Beside the nose of a robot mower stands a coil spring that carries part of its weight. This part holds the spring's upper end out from the nose, on the left. Datum O lies on the spring's axis, which leans 12 degrees forward.

- Spring: 22 mm across. It presses on a rubber buffer whose flange is 25 mm across and whose top lies 18 mm above O along the axis. The buffer's lug, 8.4 x 17 x 5 mm, must be gripped.
- Nose: a flat flank with 1 degree of draft, about 37 mm inboard of O, running outward to the rear at 9.7 degrees. M4 screws enter it squarely 15 mm ahead of O and 19.5 below, and 34 behind and 9 below.
- When the front axle tilts by its full 10 degrees, the screw heads on the wheel's hub come within 19.7 mm outboard of O, about level with it.
- Worst load: 406 N up the axis.
- In full view, outdoors, splashed with mud.
- 60,000 a year.

The load stands 37 mm off the flank, so it tries to prise the part away: 406 N x 37 mm = 15 N m. The upper edge bears on the nose about 14 and 21 mm above the screws, which leaves each with roughly 430 N of pull, easy for an M4.

A380, die cast and painted, gives a stiff bracket and a finished outside in one piece. A cup 37 mm across surrounds the spring. Its bore is 31 mm at the mouth, so the spring has 4.5 mm round it, and it narrows by 1.5 degrees of draft up to a 3 mm roof. A hollow block on the roof contains a pocket of 8 x 16.6 mm, which squeezes the buffer's lug by 0.4 mm.

A 7 mm plate, with a shallow recess and a slot through it, spreads from the cup to the flank. Two lugs under it take the screws, countersunk and square to the nose; these holes are drilled in a jig because they lie across the die's pull.

Plate and cup have a flat 17.5 mm outboard of O. Without it the plate's outer edge would also reach 19.7 mm, and the hub's turning screw heads would rub on it at full tilt; the flat leaves them 2.2 mm of air. It has 1 degree of draft, upward and downward from O, so the wall is thinnest at the bore's mouth, with 1.8 mm.

CAD program (CadQuery, mm):

```python
"""Left tower. Its origin is O: x outboard, z up the spring's leaning axis. PLAN (the mower's outline), TOWER_AT (O) and TOWER_SCREWS are places on the upright mower: x left, y rearward, z up from the ground."""

import math
import cadquery as cq

DRAFT = 1
WAIST_Z = 155  # height at which the outline has its true size
PLAN = [(0, -309, 200), (44, -305, 22), (72, -141, 5), (246, -66, 26), (238, 82, 60), (229, 150, 8), (70, 238, 10), (42, 327, 10)]
TOWER_AT, TOWER_TILT, TOWER_R, TOWER_H, PLATE_TILT = (97, -214, 160), 12, 18.5, 21, 7.5
TOWER_SCREWS = [(-229, 140.5), (-180, 151)]
TOWER_ROOF = 18
TOWER_FLAT = 17.5  # outboard of O, clear of the screw heads on the wheel's hub


def rect(w, h, at=(0, 0)):
    return [(at[0] + u * w / 2, at[1] + v * h / 2, 0) for u, v in ((1, -1), (1, 1), (-1, 1), (-1, -1))]


def slope(degrees):
    return math.tan(math.radians(degrees))


def outline(corners, inset=0):
    """A convex, counterclockwise wire through corners (x, y, radius), moved in by inset."""
    points = [cq.Vector(x, y, 0) for x, y, _ in corners]
    bends = []
    for k, (point, corner) in enumerate(zip(points, corners)):
        come, go = (point - points[k - 1]).normalized(), (points[(k + 1) % len(points)] - point).normalized()
        turn = come.getAngle(go)
        inward = (go - come).normalized()
        point = point + inward * (inset / math.cos(turn / 2))
        r = max(corner[2] - inset, 0.4) if corner[2] else 0
        reach = r * math.tan(turn / 2)
        bends.append((r, point - come * reach, point + inward * (r * (1 / math.cos(turn / 2) - 1)), point + go * reach))
    edges = []
    for last, (r, start, middle, end) in zip(bends[-1:] + bends, bends):
        edges.append(cq.Edge.makeLine(last[3], start))
        if r:
            edges.append(cq.Edge.makeThreePointArc(start, middle, end))
    return cq.Wire.assembleEdges(edges)


def prism(corners, z0, z1, taper=DRAFT, inset=0, plane=cq.Plane.named("XY")):
    """A prism that has its size at z0 and narrows toward z1 by taper."""
    ends = [outline(corners, inset + abs(z - z0) * slope(taper)).translate(cq.Vector(0, 0, z)) for z in (z0, z1)]
    return cq.Workplane(obj=cq.Solid.makeLoft(ends, True).moved(plane.location))


def pin(d, z0, z1, taper):
    """A boss or a hole: d across at z0, narrowing toward z1."""
    length = abs(z1 - z0)
    return cq.Workplane(obj=cq.Solid.makeCone(d / 2, d / 2 - length * slope(taper), length, cq.Vector(0, 0, z0), cq.Vector(0, 0, z1 - z0)))


def behind(plane, depth=0):
    """All that lies more than depth behind a plane."""
    return cq.Workplane(plane).workplane(offset=-depth).rect(1600, 1600).extrude(-800)


def nose_side(y, z):
    """A plane on the flat flank of the shell's nose, its z outward."""
    (x0, y0, _), (x1, y1, _) = PLAN[1:3]
    flat = cq.Vector(y1 - y0, x0 - x1, 0).normalized()
    x = x0 + (x1 - x0) * (y - y0) / (y1 - y0) - (z - WAIST_Z) * slope(DRAFT) / flat.x
    return cq.Plane(origin=(x, y, z), normal=(flat.x, flat.y, slope(DRAFT)))


def tower_local(plane):
    tower_plane = cq.Plane(origin=TOWER_AT, xDir=(1, 0, 0), normal=(0, -slope(TOWER_TILT), 1))
    return cq.Plane(tower_plane.location.inverse * plane.location)


TOWER_PLATE = cq.Plane(origin=(0, 0, 0), xDir=(1, 0, 0), normal=(0, -slope(PLATE_TILT), 1))


def tower_casting():
    flank = tower_local(nose_side(*TOWER_SCREWS[0]))
    corners = [(-48, -43, 0), (18, -14, 17), (20.6, 12, 17), (-30, 62, 0)]
    tower = prism(corners, 10, -16, 2, -0.35).intersect(behind(TOWER_PLATE)).cut(behind(TOWER_PLATE, 7))
    tower = tower.cut(prism([(-34, -29, 1), (-8, -18, 1), (-3, 22, 1), (-22, 42, 1)], 0, -2.5, 12, plane=TOWER_PLATE))
    tower = tower.cut(prism([(-32, -20, 2), (-24, -15, 2), (-20, 22, 2), (-24, 30, 2)], 0, -8, 12, -0.4, TOWER_PLATE))
    tower = tower.union(pin(2 * TOWER_R + 0.6, 3, -15, 2).intersect(behind(TOWER_PLATE, 1)))
    body = (
        cq.Workplane("XZ")
        .polyline([(0, -6), (TOWER_R + 0.35, -6), (TOWER_R - 0.5, TOWER_H), (0, TOWER_H)])
        .close()
        .revolve(360, (0, 0, 0), (0, 1, 0))
        .faces(">Z")
        .edges()
        .fillet(3)
    )
    tower = tower.union(body)
    housing = (
        cq.Workplane("YZ")
        .polyline([(-13, 20), (13, 20), (13, 24), (3, 35), (-13, 35)])
        .close()
        .extrude(8, both=True)
        .edges("|X and >Z")
        .fillet(2)
    )
    tower = tower.union(
        housing.intersect(
            cq.Workplane("XY", origin=(0, 0, 20)).sketch().rect(13, 25).vertices().fillet(3).finalize().extrude(16, taper=5)
        )
    )
    for y, z in TOWER_SCREWS:  # lugs against the nose
        spot = tower_local(nose_side(y, z)).origin
        lug = prism(rect(10, 13, (spot.x, spot.y)), 5, spot.z - 6, 2, -0.5)
        lug = lug.rotate((spot.x, spot.y, 0), (spot.x, spot.y, 1), -9.7)
        tower = tower.union(lug.intersect(behind(TOWER_PLATE, 1)))
    tower = tower.cut(behind(flank))
    for way in (1, -1):  # flat toward the wheel, with draft below O and above
        tower = tower.cut(behind(cq.Plane(origin=(TOWER_FLAT, 0, 0), normal=(-1, 0, way * slope(DRAFT)))))
    pocket = (  # holds the buffer
        cq.Workplane("YZ")
        .polyline([(-12, 17), (12, 17), (12, 21), (1.5, 32), (-12, 32)])
        .close()
        .extrude(5, both=True)
        .intersect(
            cq.Workplane("XY", origin=(0, 0, TOWER_ROOF))
            .sketch()
            .rect(8, 16.6)
            .vertices()
            .fillet(3.9)
            .finalize()
            .extrude(33 - TOWER_ROOF, taper=3)
        )
    )
    return tower.cut(pin(31, -16, TOWER_ROOF, 1.5)).cut(pocket)


TOWER_LUG = 4.8

tower = tower_casting()
screw = (
    cq.Workplane("XZ")
    .polyline([(0, -1), (2.25, -1), (2.25, TOWER_LUG - 2.25), (5.5, TOWER_LUG + 1), (0, TOWER_LUG + 1)])
    .close()
    .revolve(360, (0, 0, 0), (0, 1, 0))
)
for y, z in TOWER_SCREWS:
    tower = tower.cut(cq.Workplane(obj=screw.val().moved(tower_local(nose_side(y, z)).location)))

result = tower
```
